Two gearmotors lie across an opening of 338 × 100 mm in a robot's chassis plate, and this part spans them, holds down their suspension springs and carries the battery and the upper frame. From the centre of the plate's top, M5 threads wait at x ±32 and ±96, y ±150; the springs stand at x ±149, y 0 and need a seat at z 62, with an M4 buffer stud inside each at y −1.5; two 12 mm cable glands pass at x ±120, y −62; and the battery's fittings bolt with M5 to upright faces at y ±132, at x ±44, z 53. Wheel covers begin at x ±165. If the robot rests on its buffers, each spring seat takes 167 N; 100 are built yearly, for indoor use.

The part has to be a seat, a table and a lid at once, over motors that move. A hat folded from one sheet does this with four bends and no welded joints of its own: 3 mm S235, laser-cut and folded. Steel also lets the frame be welded to it, before both are powder-coated.

The roof's underside lies at z 62 and the legs' outer faces at y ±132. If only 100 mm of its width works under each spring, 167 N over 264 mm gives 11 N m on 142 mm³ beside the buffer's hole, or 78 MPa, well below the steel's 235 MPa.

The toes run out to y ±162 and take eight screws in 6.5 mm holes, with slack for the folds. Holes for clinch nuts give the buffers and the battery's fittings firm threads in thin sheet. The four in the legs end 2.8 mm from the roof's bends, where folding would pull them oval, so they are drilled to 6.4 mm after folding. At 326 mm it stops 2 mm short of the wheel covers, and its open ends let air out past the motors.

The model, in FreeCAD:

```python
"""Bridge. A hat over the motors: it closes the chassis plate's opening, seats the springs and carries battery and posts. The cooling air leaves by its ends."""

import FreeCAD as App
import Part
from FreeCAD import Vector

SIDES = (1, -1)  # left, right
THICK_T = 5
STEEL_T = 3
CLINCH = {4: (5.4, 7.9, 2), 5: (6.4, 8.7, 2), 6: (8.7, 11, 4)}  # self-clinching nuts: hole, body, height
RIM_Z = 95
WHEEL_D = 150
AXLE_Z, MOTOR_X = WHEEL_D / 2, 169
TAB_Z = 37
SPRING_IN = 20
BUFFER_H = 15
BUFFER_Y = 1.5
TRAVEL = 10
SPRING_FITTED, SPRING_X, SPRING_Z = 2 * BUFFER_H + TRAVEL, MOTOR_X - SPRING_IN, AXLE_Z + TAB_Z + THICK_T
BRIDGE_W, BRIDGE_LEG, BRIDGE_TOE, BRIDGE_SLACK_D = 326, 132, 162, 6.5
BRIDGE_Z = SPRING_Z + SPRING_FITTED + STEEL_T
BRIDGE_SCREWS = [(x, k * 150) for k in SIDES for x in (-96, -32, 32, 96)]
FINGER = (34, 54, 19)
BATTERY_SCREWS = [(s * (FINGER[0] + FINGER[1]) / 2, BRIDGE_Z - 12) for s in SIDES]
GLANDS = [(s * 120, -62) for s in SIDES]
GLAND_D = 12


t, height = STEEL_T, BRIDGE_Z - RIM_Z
upper = [(BRIDGE_TOE, t), (BRIDGE_LEG, t), (BRIDGE_LEG, height)]
lower = [(BRIDGE_TOE, 0), (BRIDGE_LEG - t, 0), (BRIDGE_LEG - t, height - t)]
outline = upper + [(-y, z) for y, z in reversed(upper)] + [(-y, z) for y, z in lower] + lower[::-1]
points = [Vector(-BRIDGE_W / 2, y, z) for y, z in outline]
bridge = Part.Face(Part.makePolygon(points + points[:1])).extrude(Vector(BRIDGE_W, 0, 0))

# each bend has an inside radius of one thickness
for radius, levels in ((t, (t, height - t)), (2 * t, (0, height))):
    bends = [
        e
        for e in bridge.Edges
        if abs(e.Length - BRIDGE_W) < 0.01
        and abs(e.CenterOfMass.y) < BRIDGE_LEG + 0.01
        and any(abs(e.CenterOfMass.z - z) < 0.01 for z in levels)
    ]
    bridge = bridge.makeFillet(radius, bends)

holes = [(x, y, GLAND_D / 2 + 0.2) for x, y in GLANDS]
holes += [(x, y, BRIDGE_SLACK_D / 2) for x, y in BRIDGE_SCREWS]
holes += [(s * SPRING_X, -BUFFER_Y, CLINCH[4][0] / 2) for s in SIDES]
cutters = [Part.makeCylinder(r, height + 2, Vector(x, y, -1)) for x, y, r in holes]
for x, z in BATTERY_SCREWS:  # for the battery tray behind and its catch in front
    cutters.append(Part.makeCylinder(CLINCH[5][0] / 2, 2 * BRIDGE_TOE, Vector(x, -BRIDGE_TOE, z - RIM_Z), Vector(0, 1, 0)))
bridge = bridge.cut(cutters)

result = bridge
Part.show(result)
```
